- Protects the open outlet of a motor's M23 connector during transport; the fitter pulls it off by hand and throws it away.
- The outlet has an outside thread M23 x 1, 17 mm long, measured from its mouth. Behind the thread is a smooth collar 25.4 mm across.
- It must stay on through handling and vibration, without tools or glue, and leave the thread unharmed.
- Dust and splashes in the warehouse.
- Two on every motor, so 10,000 a year, at very low cost.

A soft push-on cap needs no thread of its own. I mould it in LDPE, which gives as it goes on and can't hurt a metal thread. The wall is 1 mm and the length 20.5 mm, so the cap covers the whole thread and laps the collar by 2.5 mm.

The hollow tapers from 26 mm at the mouth to about 23 mm at the bottom, which helps it over the outlet and off the core. Six ribs, about 1 mm thick, do the gripping. At the bottom they are 0.2 mm a side tighter than the thread, whose crests bite into them. They begin 4 mm inside the mouth, clear of the collar.

A rim 32 mm across gives the fingers an edge to pull on.

The model, in CadQuery:

```python
"""Connector cap. The crests of the outlet's M23 thread bite into its ribs.

z = 0 is the cap's open end; the outlet's mouth meets the bottom of the hollow, at z = 19.5.
"""

import math
import cadquery as cq

LONG_DRAFT = 0.55
OUTLET_D = 23
CAP_RIM, CAP_ROOT, CAP_TIP, CAP_L, CAP_WALL, CAP_RIM_T = 32, 28, 24.8, 20.5, 1, 1.3
CAP_RIBS, CAP_RIB_T, CAP_RIB_FROM, CAP_GRIP = 6, 0.8, 4, 0.2  # the ribs are 0.2 a side tight, and the thin wall gives


def lean(length, angle):
    return length * math.tan(math.radians(angle))


def turned(corners):
    """A half section through corners (radius, z) or (radius, z, fillet), revolved about z."""
    points = [c[:2] for c in corners]
    profile = cq.Sketch().polygon(points + points[:1])
    for x, y, radius in (c for c in corners if len(c) == 3):
        profile = profile.reset().vertices(cq.selectors.NearestToPointSelector((x, y, 0))).fillet(radius)
    return cq.Workplane("XZ").placeSketch(profile.reset()).revolve(360, (0, 0, 0), (0, 1, 0))


def ribbed_room(room, d, first, last):
    """A cap's hollow, less ribs that run from first to its bottom and grip the diameter d hardest at last."""

    def section(z):
        r = d / 2 - CAP_GRIP + lean(last - z, LONG_DRAFT)
        y = CAP_RIB_T / 2 + lean(z, LONG_DRAFT)
        return [(r, -y), (d, -y), (d, y), (r, y)]

    end = room[-1][1] + CAP_WALL
    rib = (
        cq.Workplane("XY", origin=(0, 0, first))
        .polyline(section(first)).close()
        .workplane(offset=end - first)
        .polyline(section(end)).close()
        .loft(ruled=True)
    )
    hollow = turned(room)
    for k in range(CAP_RIBS):
        hollow = hollow.cut(rib.rotate((0, 0, 0), (0, 0, 1), 360 * (k + 0.5) / CAP_RIBS))
    return hollow


def connector_cap_room():
    return [(0, 0), (CAP_ROOT / 2 - CAP_WALL, 0), (CAP_TIP / 2 - CAP_WALL + 0.15, CAP_L - CAP_WALL, 0.4), (0, CAP_L - CAP_WALL)]


cap = turned([
    (0, 0),
    (CAP_RIM / 2, 0),
    (CAP_RIM / 2 - 0.03, CAP_RIM_T, 0.6),
    (CAP_ROOT / 2 - 0.1, CAP_RIM_T, 0.8),
    (CAP_TIP / 2, CAP_L, 1.4),
    (0, CAP_L),
]).cut(ribbed_room(connector_cap_room(), OUTLET_D, CAP_RIB_FROM, CAP_L - CAP_WALL))

result = cap
```
